Each rod end on our robot turns on a 50 mm pin in two opposed taper roller bearings. This part stands between their inner rings, and its length sets their preload.

Take one inner ring's face as datum; the other lies nominally 12 mm away. Bearings vary, and a pair may ask for up to 0.64 mm more, so the gap is gauged on every pivot. The bearings' cages stand out past those faces, and for them the bearing's abutment sizes ask for 4 mm of free room, outside a diameter of 57 mm. The eye around is bored 72 mm. An M16 screw squeezes the whole stack with up to 120 kN. The part goes in before the pin, and the pin must then find its way through. It lives in grease. Four per robot, 800 a year.

Since every pivot has its own gap, the length can't be finished in advance. The ring is turned from C45 tube with 0.45 mm of stock on each face, then surface-ground to 0.03 mm under the gap gauged on its own pivot. That stock covers the 0.64 mm. The finished nominal length is 12 mm.

Its ends are noses, 57 mm across and 4 mm long, which press on the inner rings and leave the cages free. With a 50.2 mm bore and its chamfer, each nose bears on about 410 mm². The screw's 120 kN then makes 290 MPa, which C45 stands.

In the middle a collar of 70.5 mm fills the eye's 72 mm bore. It keeps the ring within 0.75 mm of centre until the pin arrives, and the chamfers at the bore guide the pin in.

CAD program (FreeCAD, mm):

```python
"""Pin spacer."""

import FreeCAD as App
import Part
from FreeCAD import Vector

LEAD = 1
PIN_BEARING = (50, 80, 20, 15.5)
SPACER_L = 12
SPACER_COLLAR = 70.5
SPACER_NOSE, CAGE_ROOM = 57, 4  # the 32010's abutment sizes: its cage stands out past the cone's small face, between this nose and the eye's shoulder


def turned(*corners):
    """A body of revolution about z from corners (r, z), or (r, z, chamfer)."""
    points = []
    for i, (r, z, *size) in enumerate(corners):
        corner = Vector(r, 0, z)
        if size:
            for near in (corners[i - 1], corners[(i + 1) % len(corners)]):
                along = Vector(near[0], 0, near[1]) - corner
                points.append(corner + along * (size[0] / along.Length))
        else:
            points.append(corner)
    half = Part.Face(Part.makePolygon(points + points[:1]))
    return half.revolve(Vector(0, 0, 0), Vector(0, 0, 1), 360)


length = SPACER_L
stock = 0

bore, r, collar, low, high = (PIN_BEARING[0] + 0.2) / 2, SPACER_NOSE / 2, SPACER_COLLAR / 2, -stock, length + stock

result = turned((bore, low, LEAD + stock), (r, low), (r, CAGE_ROOM), (collar, CAGE_ROOM, 0.5), (collar, length - CAGE_ROOM, 0.5), (r, length - CAGE_ROOM), (r, high), (bore, high, LEAD + stock))
Part.show(result)
```
